- Fixed piston in a robot gripper. A jaw with a blind bore slides over it, and air at 6 bar pushes the jaw inwards.
- Datum: the outer end face of the gripper's body.
- Body: wall 8 mm thick with a 19 mm through bore. An M4 set screw enters the bore from the side, 4 mm in from the face.
- Jaw: bore 18 mm across and 15 mm deep. Its mouth moves between 8 mm (open) and 15.5 mm (closed) from the face. A guide leads the jaw; the piston must not.
- Air arrives at the outer end through an M5 fitting with a 4 mm stud.
- Thrust: 153 N outwards on the piston.
- Greased, indoors, many cycles.
- 300 a year.

The jaw already has a guide, so the piston may touch it only through a seal. The nose is 17.7 mm in the 18 mm bore. A 14 x 2 O-ring sits in a groove 14.6 mm across, which squeezes it by about 0.3 mm. Stretched on the groove it measures about 18.5 mm, so it passes the 19 mm bore and the set screw's hole without being cut.

The groove is centred 19.5 mm from the outer face. With the jaw closed, the seal is still over 2 mm inside the bore's lead-in. The whole piston is 22.5 mm long, which stops 0.5 mm short of the bore's floor when the jaw is open.

The head is 18.94 mm across and 7.5 mm long, so it stays within the 8 mm wall. The set screw enters a groove 4.2 mm wide and holds the piston against the 153 N.

I turn it from 7075 bar with head, nose and both grooves in one chucking, so they run true. A 2 mm air way joins the M5 port to the nose.

CAD program (FreeCAD, mm):

```python
"""Gripper piston."""

import math
import FreeCAD as App
import Part
from FreeCAD import Vector

PITCH = {3: 0.5, 4: 0.7, 5: 0.8, 6: 1, 8: 1.25, 10: 1.5, 16: 1.5}
TAP_DRILL = {3: 2.5, 4: 3.3, 5: 4.2, 6: 5, 8: 6.8, 10: 8.5}
LEAD = 0.5  # lead-in of seats and spigots
JAW_BORE = (18, 15)
PISTON_L, PISTON_SEAT, PISTON_PORT, PISTON_WAY, PISTON_LOCK = 22.5, 7.5, 6, 2, (4, 16, 4.2)  # lock groove: place, diameter, width
PISTON_SEAT_D = 19  # wider than the seal, which passes the set screw's hole without touching
SEAT_PLAY, NOSE_PLAY = 0.06, 0.3  # only its seal touches the jaw, which the guide alone leads
O_RING_GROOVE = (19.5, 14.6, 2.65)


def hole(d, depth):
    """Flat-ended hole that goes down from z = 0."""
    return Part.makeCylinder(d / 2, depth, Vector(0, 0, -depth))


def blind_tap(m, depth):
    """Thread with the drilled room and the drill's point below it."""
    drilled, core = depth + 2 * PITCH[m], TAP_DRILL[m]
    point = core / 2 / math.tan(math.radians(59))
    tip = Part.makeCone(0, core / 2, point, Vector(0, 0, -drilled - point))
    return [hole(m, depth), hole(core, drilled), tip]


def turned(profile):
    """Revolves (radius, z) corners about Z."""
    corners = [Vector(r, 0, z) for r, z in profile]
    half = Part.Face(Part.makePolygon(corners + corners[:1]))
    return half.revolve(Vector(0, 0, 0), Vector(0, 0, 1), 360)


def groove(radius, place, d, width):
    return [(radius, width / 2 - place), (d / 2, width / 2 - place), (d / 2, -width / 2 - place), (radius, -width / 2 - place)]


PISTON_R, NOSE_R = (PISTON_SEAT_D - SEAT_PLAY) / 2, (JAW_BORE[0] - NOSE_PLAY) / 2


def make_gripper_piston():
    """Air comes in by the M5 port at z = 0 and pushes the jaw off the other end."""
    piston = turned([(0, 0), (PISTON_R - LEAD, 0), (PISTON_R, -LEAD), *groove(PISTON_R, *PISTON_LOCK), (PISTON_R, -PISTON_SEAT), (NOSE_R, -PISTON_SEAT - LEAD),
                     *groove(NOSE_R, *O_RING_GROOVE), (NOSE_R, LEAD - PISTON_L), (NOSE_R - LEAD, -PISTON_L), (0, -PISTON_L)])
    for tool in [*blind_tap(5, PISTON_PORT), hole(PISTON_WAY, PISTON_L)]:
        piston = piston.cut(tool)
    return piston.removeSplitter()


result = make_gripper_piston()
Part.show(result)
```
